Some models move several linkages from one servo. This piece gives them four arms at right angles on the output, two long and two short, each pair in line.

The design must:
- fit a 20-tooth spline, 4.8 mm over crests and 4.35 mm at roots, that stands 3.2 mm above the housing, without play and without rubbing on the housing;
- take a 2 mm screw, 5 mm long under its 6.2 mm flange, so that it enters the output by 4 mm;
- offer holes for 0.8 mm wire every 2 mm, out to 14 mm or more on the long arms and to about 7 mm on the short ones;
- carry 0.15 N m on any one arm, in dry or damp air;
- stay within 20 mm of the axis.

The bag holds one, so 1,000,000 are needed a year.

Four arms leave little room round the hub for tapered ones, so I make them parallel, 4.2 mm wide and 1.4 mm thick, and join them with 2 mm fillets. The worst case is the full torque taken at a long arm's last hole, 14.6 mm out. Where the fillet ends, 4.1 mm from the axis, the moment is 108 N mm and the stress about 26 MPa. Damp nylon carries that for short stalls, with less in hand than a wider arm would have.

Nylon also gives enough to be pressed on the spline. The moulded socket is 0.03 mm tight and 3 mm deep, which holds the 6.9 mm hub 0.2 mm off the housing. Its 1 mm floor leaves 4 mm of screw for the output.

The long arms have five 1 mm holes each and the short ones two, at 5 and 7 mm. The long arms' tips end 16.7 mm from the axis.

The part in FreeCAD (millimetres):

```python
"""Cross horn. z = 0 is the face away from the servo, and z runs toward the housing."""

from math import cos, hypot, pi, radians, sin

import FreeCAD as App
import Part
from FreeCAD import Vector

EDGE_R = 0.3
SPLINE_D = 4.8
SPLINE_ROOT = 4.35
SPLINE_TEETH = 20
HUB_R, HUB_H, ARM_T, TIP_R = 3.45, 4, 1.4, 2.1
SOCKET_DEPTH, SOCKET_TIGHT = 3, 0.03  # the horn pushes onto the spline with some 20 N
CROSS_LONG = 14.6
CROSS_SHORT = 7
LINK_HOLE, LINK_PITCH, HORN_SCREW_HOLE = 1, 2, 2.2


def polar(r, angle, z=0):
    return Vector(r * cos(angle), r * sin(angle), z)


def serration(tight=0.0, z=0):
    """The spline's outline; with an interference, the socket's."""
    step = 2 * pi / SPLINE_TEETH
    crest, root = (SPLINE_D - tight) / 2, (SPLINE_ROOT - tight) / 2
    points = [polar(r, (k + at) * step, z) for k in range(SPLINE_TEETH) for r, at in ((crest, -0.12), (crest, 0.12), (root, 0.4), (root, 0.6))]
    return Part.Face(Part.makePolygon(points + points[:1]))


def arm_pair(length):
    """Two opposite arms of a horn along x: straight flanks and round tips."""
    a, b = Vector(-length, -TIP_R, 0), Vector(length, -TIP_R, 0)
    c, d = Vector(length, TIP_R, 0), Vector(-length, TIP_R, 0)
    outline = Part.Wire([
        Part.LineSegment(a, b).toShape(),
        Part.Arc(b, Vector(length + TIP_R, 0, 0), c).toShape(),
        Part.LineSegment(c, d).toShape(),
        Part.Arc(d, Vector(-length - TIP_R, 0, 0), a).toShape(),
    ])
    return Part.Face(outline).extrude(Vector(0, 0, ARM_T))


arms = [(0, CROSS_LONG), (90, CROSS_SHORT), (180, CROSS_LONG), (270, CROSS_SHORT)]

# Plate, with the four inner corners between the arms rounded
short_arms = arm_pair(CROSS_SHORT).rotated(Vector(0, 0, 0), Vector(0, 0, 1), 90)
plate = arm_pair(CROSS_LONG).fuse(short_arms).removeSplitter()
corners = [
    e for e in plate.Edges
    if abs(e.BoundBox.ZLength - ARM_T) < 0.01 and hypot(e.CenterOfMass.x, e.CenterOfMass.y) < HUB_R
]
plate = plate.makeFillet(2, corners)

# Hub
hub = Part.makeCylinder(HUB_R, HUB_H)
hub = hub.makeFillet(EDGE_R, [e for e in hub.Edges if e.CenterOfMass.z > HUB_H - 0.01])
part = plate.fuse(hub).removeSplitter()

# Splined socket and its lead-in
part = part.cut(serration(SOCKET_TIGHT, HUB_H).extrude(Vector(0, 0, -SOCKET_DEPTH)))
part = part.cut(Part.makeCone(SPLINE_ROOT / 2 - 0.1, SPLINE_D / 2 + 0.15, 0.45, Vector(0, 0, HUB_H - 0.45)))

# Screw hole and link holes
holes = [Part.makeCylinder(HORN_SCREW_HOLE / 2, HUB_H)]
for heading, length in arms:
    count = int((length - HUB_R - 1.4 * LINK_HOLE) / LINK_PITCH) + 1
    for k in range(count):
        holes.append(Part.makeCylinder(LINK_HOLE / 2, HUB_H, polar(length - k * LINK_PITCH, radians(heading))))

result = part.cut(holes)
Part.show(result)
```
